Design the skin-side closure for a hollow bracelet link, 4,200 a year. The link is an irregular pebble 9.7 mm wide, hinged at both ends on pins 11.4 mm apart, and offers a flat rim 0.55 mm wide, 1.0 mm below the pins' axes. At each end, two pockets 1.3 mm wide, in which the neighbour's knuckles turn, cut through this rim. Neighbouring links carry the same kind of closure and curl up to 32° toward this one, so at 1.3 mm below the pins it must stay 0.37 mm short of each pin along the row. Once the row curls, it should hide most of the hinge knuckles from behind; they reach 0.75 mm inward from each pin. It lies on the wrist all day, gets wet with soap, and must add little weight.

A plain plate would hold soap inside the link, and a bare rim would press into the skin. A web does neither.

I cut it by laser from 0.3 mm phosphor bronze sheet and solder it on. As cut, its square edges would scratch the wrist, so before soldering I have it tumbled, which rounds them to about 0.05 mm; the model shows this on the worn side. The soldered link is gold-plated, as bare bronze would tarnish and stain the skin. The frame is 0.55 mm wide like the rim and runs all round without a break. At each end it spans from 0.37 to 0.92 mm inside the pin. That covers the last 0.38 mm of the knuckle, which ends at 0.75 mm, and lets the neighbouring frames close up only at full curl, with 0.02 mm left between their rounded edges. Together, the two frames at a hinge hide half of the 1.5 mm knuckle on a straight row, and more as the row curls, up to almost all of it.

A loop and eight spokes, 0.4 mm wide, fill the frame. In the middle is a four-sided window, 2.4 mm wide and up to 5 mm long, with a bar round it; it saves metal and drains the hollow. Bars slightly wider than the sheet is thick cut cleanly. The cells have 0.1 mm corner radii.

The model, in CadQuery:

```python
"""Large grille. The origin is midway between the pins, x along the row; z = 0 is the worn side, 1.3 mm below the pins' axes, and z points into the link."""

from math import radians, tan
import cadquery as cq

LARGE = [(-3.7, 4.7, 4), (-6.9, 0.2, 2), (-4.7, -3.8, 5.5), (-1.3, -5.5, 4.5), (4.5, -3.4, 8), (7.2, 0, 2), (3.9, 4.2, 4)]
LARGE_L = 11.4
DEPTH = 2.5
FACE = 1.2
RIM = 0.55
MOST_BEND = 32
GRILLE_T = 0.3
SKIN = FACE - DEPTH  # the side of a grille that is worn, as a height above the pins' axes
MITRE = -SKIN * tan(radians(MOST_BEND / 2))  # how far a frame stands back from the pin
BAR = 0.4
CELL_R = 0.1
FRAME_R = 1.9
EDGE_R = 0.05  # left by tumbling, and drawn on the worn side only
LARGE_LOOP = [(-2.5, 3, 2), (-3.8, 0.9, 2), (-3.7, -1.4, 2), (-1.4, -3.7, 2.5), (3.4, -2, 2), (3.9, 0.9, 2), (2.6, 2.7, 2)]
LARGE_WINDOW = [(-1.2, 2.3), (-1.2, -2.7), (1.2, -2.2), (1.2, 2.1)]
LARGE_SPOKES = [(-1.4, 2.4, 113), (-1.3, 0.7, 171), (-1.3, -0.3, 195), (-1.4, -3, 245), (1.4, -2.5, 290), (1.3, -0.4, 347), (1.3, 0.7, 7), (1.4, 2.2, 70)]


def rounded(corners):
    """A plate with an outline through rounded corners."""
    points = [(x, y) for x, y, _ in corners]
    outline = cq.Sketch().polygon(points + points[:1])
    for x, y, radius in corners:
        outline = outline.reset().vertices(cq.selectors.NearestToPointSelector((x, y, 0))).fillet(radius)
    return cq.Workplane("XY").placeSketch(outline.reset()).extrude(GRILLE_T)


def resized(plate, amount):
    """A plate with its outlines offset, outward if the amount is positive."""
    return plate.faces("<Z").wires().toPending().offset2D(amount).extrude(GRILLE_T, combine=False)


def trimmed(outline, length, inset):
    """An outline that is cut off square at its hinges, and inset."""
    middle = cq.Workplane("XY").box(length - 2 * inset, 2 * length, GRILLE_T, centered=(True, True, False))
    return resized(outline, -inset).intersect(middle)


def web(loop, spokes, bar):
    """The bars within a grille's frame."""
    bars = rounded(loop).cut(resized(rounded(loop), -bar))
    for x, y, angle in spokes:
        spoke = (
            cq.Workplane("XY")
            .box(LARGE_L, bar, GRILLE_T, centered=(False, True, False))
            .rotate((0, 0, 0), (0, 0, 1), angle)
            .translate((x, y, 0))
        )
        bars = bars.union(spoke)
    return bars


def grille(outline, length, rim, bars, middle):
    """A frame that runs all round, the cells that the bars leave in it, and an opening in the middle."""
    core = trimmed(outline, length - 2 * MITRE, FRAME_R)
    cells = resized(core, FRAME_R - rim).cut(bars)
    cells = resized(resized(cells, -CELL_R), CELL_R)
    return resized(core, FRAME_R).cut(cells).cut(middle)


bars = (
    cq.Workplane("XY")
    .polyline(LARGE_WINDOW)
    .close()
    .offset2D(BAR)
    .extrude(GRILLE_T)
    .intersect(rounded(LARGE_LOOP))
    .union(web(LARGE_LOOP, LARGE_SPOKES, BAR))
)

plate = grille(rounded(LARGE), LARGE_L, RIM, bars, rounded([(x, y, CELL_R) for x, y in LARGE_WINDOW]))

result = plate.faces("<Z").edges().fillet(EDGE_R)
```
